- Right-hand end of a motor-driven bridge; it guides the bridge along a toothed 9.47 mm rod.
- Datum: rod axis at mid-bridge; x right, y to the rear, z up.
- Guides: two flanged bushes, 12.7 mm outside and long. Flanges may reach y = −83 and +44.
- The bridge's far end rests on another rod 318 mm to the left and drags with 3 N; the block must not cock.
- Pinion: vertical axis at x = −11.9, y = 0; 17.6 mm across at z = ±4, with a 13 mm hub down to −12. It lifts out upward.
- Deck on top at z = 9: M4 screws at (−14, ±31), 3 mm dowels at (−27, ±31). Pan below at z = −27: M3 screws at (−14, ±31).
- Two 6 mm rods enter from the left at x = −34, y = ±14, z = −19, 10 mm deep, and must be held.
- A 1/16 inch capillary passes through at y = −52, z = −20. An M6 flat-bottom nut on the right anchors it.
- 400 a year; splashes.

Cocking decides the length. The far end's drag twists the block with 3 N × 318 mm. The block runs from y = −80 to +42, which puts the bushes' centres 112.5 mm apart, so each takes 8.5 N. A symmetrical block, 84 mm long, would give 12.8 N and half as much friction again.

It is milled from 6061 and anodised against splashes. Both bush seats are one 12.7 mm bore, reamed in a single pass, so they are in line.

A saddle 42 mm wide, cut down to z = −10, leaves two lugs for the bushes and room for the pinion between them. A 16 mm well in its floor takes the hub.

The cross rods sit in reamed 6.03 mm sockets. M3 set screws, reached from the saddle, hold them.

The capillary's port is 8 mm deep in the right face, ahead of the gear. A 1.7 mm hole leads on into a 4 mm passage, so a tug on the capillary ends at the nut.

The part in CadQuery (millimetres):

```python
"""Drive block."""

import math
import cadquery as cq

INCH = 25.4
LEAD, SMALL_LEAD = 0.5, 0.3  # lead-ins of seats, sockets and shaft ends
REAM_STOCK = 0.2
PITCH = {3: 0.5, 4: 0.7, 5: 0.8, 6: 1.0}  # ISO metric coarse threads
MODULE = 0.8
TEETH = 20
PINION_R = MODULE * TEETH / 2
ROD_X = 159
RACK_ROD_D = 9.47  # ground after hobbing, so that no burr meets the bushes
BLOCK_IN, BLOCK_OUT, BLOCK_L, BLOCK_LOW, DECK_Z = 125, 169, 84, -27, 9
BLOCK_FRONT = 80  # the drive block runs on toward the front: its bushes span 125, so that the bridge doesn't cock
SADDLE_W, SADDLE_Z, WELL_D = 42, -10, 16  # between a block's two lugs turns the pinion or pulley
BUSH_D = INCH / 2
FIX_Y, FIX_X, DOWEL_X, DOWEL_D, DOWEL_DEPTH = 31, 145, 132, 3, 8.5
BRIDGE_MOTOR_X = ROD_X - RACK_ROD_D / 2 + MODULE - PINION_R
CROSS_Y = 14
CROSS_Z = -19
CROSS_SEAT = 6.03
CROSS_DEPTH = 10
CORNER_R = 2
PORT_DEPTH = 8
PORT_THREAD = 6.5
OUTLET_D = 1.7
FIX_THREAD, SMALL_THREAD = (13, 16), (8, 10)  # depths of thread and of core hole
CROSS_CHAIN_Y = -50
CAPILLARY_Y = CROSS_CHAIN_Y - 2
PORT_Z, PASSAGE_D, PASSAGE_L = -20, 4, 33  # the capillary enters through the drive block, well in front of the gear; a pull on its free loop ends at the nut there
X, Y, Z = cq.Vector(1, 0, 0), cq.Vector(0, 1, 0), cq.Vector(0, 0, 1)


def boss(d, at, way, length):
    return cq.Workplane(cq.Plane(at, normal=way)).circle(d / 2).extrude(length)


def turned(profile, at, way):
    """Revolves (radius, length) points about the line from at along way."""
    frame = cq.Plane(at, normal=way)
    section = cq.Workplane(cq.Plane(at, xDir=frame.xDir, normal=-frame.yDir))
    return section.polyline(profile).close().revolve(360, (0, 0, 0), (0, 1, 0))


def point(d):
    """Length of a 118 degree drill's point."""
    return d / 2 / math.tan(math.radians(59))


def seat(d, at, way, depth, lead=LEAD, end="reamed"):
    """A bore with a lead-in, which ends in the pilot hole beyond the reamer's reach, or in a second lead-in."""
    r, pilot = d / 2, round(d - REAM_STOCK, 1)
    far = {"reamed": [(r, depth), (pilot / 2, depth), (pilot / 2, depth + 1), (0, depth + 1 + point(pilot))],
           "lead": [(r, depth - lead), (r + lead, depth), (0, depth)]}[end]
    return turned([(0, 0), (r + lead, 0), (r, lead), *far], at, way)


def tapped(m, at, way, thread, drilled):
    core = m - PITCH[m]
    return turned([(0, 0), (m / 2 + SMALL_LEAD, 0), (m / 2, SMALL_LEAD), (m / 2, thread), (core / 2, thread), (core / 2, drilled), (0, drilled + point(core))], at, way)


def port(at, way, through):
    """A flat-bottom port for the capillary's nut, and the hole through its floor."""
    core = 6 - PITCH[6]
    socket = turned([(0, 0), (3 + SMALL_LEAD, 0), (3, SMALL_LEAD), (3, PORT_THREAD), (core / 2, PORT_THREAD), (core / 2, PORT_DEPTH), (0, PORT_DEPTH)], at, way)
    return socket.union(boss(OUTLET_D, at, way, through))


def end_block(front):
    """What both ends of the bridge share, as the right-hand one lies; the origin is on the long rod."""
    inner = BLOCK_IN - ROD_X
    width = BLOCK_OUT - BLOCK_IN
    middle = inner + width / 2
    saddle = cq.Workplane("XY", origin=(middle, 0, SADDLE_Z)).box(width, SADDLE_W, DECK_Z - SADDLE_Z, centered=(True, True, False))
    block = (
        cq.Workplane("XY", origin=(middle, (BLOCK_L / 2 - front) / 2, BLOCK_LOW))
        .rect(width, BLOCK_L / 2 + front)
        .extrude(DECK_Z - BLOCK_LOW)
        .edges("|Z")
        .fillet(CORNER_R)
        .cut(saddle)
        .cut(boss(WELL_D, (BRIDGE_MOTOR_X - ROD_X, 0, BLOCK_LOW), Z, SADDLE_Z - BLOCK_LOW))
    )
    for s in (-1, 1):
        block = (
            block
            .cut(tapped(4, (FIX_X - ROD_X, s * FIX_Y, DECK_Z), -Z, *FIX_THREAD))
            .cut(tapped(3, (FIX_X - ROD_X, s * FIX_Y, BLOCK_LOW), Z, *SMALL_THREAD))
            .cut(seat(DOWEL_D, (DOWEL_X - ROD_X, s * FIX_Y, DECK_Z), -Z, DOWEL_DEPTH, lead=SMALL_LEAD))
            .cut(seat(CROSS_SEAT, (inner, s * CROSS_Y, CROSS_Z), X, CROSS_DEPTH))
        )
    return block


CROSS_SCREW_X = BLOCK_IN + CROSS_DEPTH / 2

passage = turned(
    [(0, 0), (PASSAGE_D / 2 + LEAD, 0), (PASSAGE_D / 2, LEAD), (PASSAGE_D / 2, PASSAGE_L), (0, PASSAGE_L + point(PASSAGE_D))],
    (BLOCK_IN - ROD_X, CAPILLARY_Y, PORT_Z),
    X,
)
block = (
    end_block(BLOCK_FRONT)
    .cut(seat(BUSH_D, (0, -BLOCK_FRONT, 0), Y, BLOCK_FRONT + BLOCK_L / 2, end="lead"))
    .cut(port((BLOCK_OUT - ROD_X, CAPILLARY_Y, PORT_Z), -X, BLOCK_OUT - BLOCK_IN))
    .cut(passage)
)
for s in (-1, 1):
    block = block.cut(boss(3, (CROSS_SCREW_X - ROD_X, s * CROSS_Y, SADDLE_Z), -Z, SADDLE_Z - CROSS_Z))

result = block
```
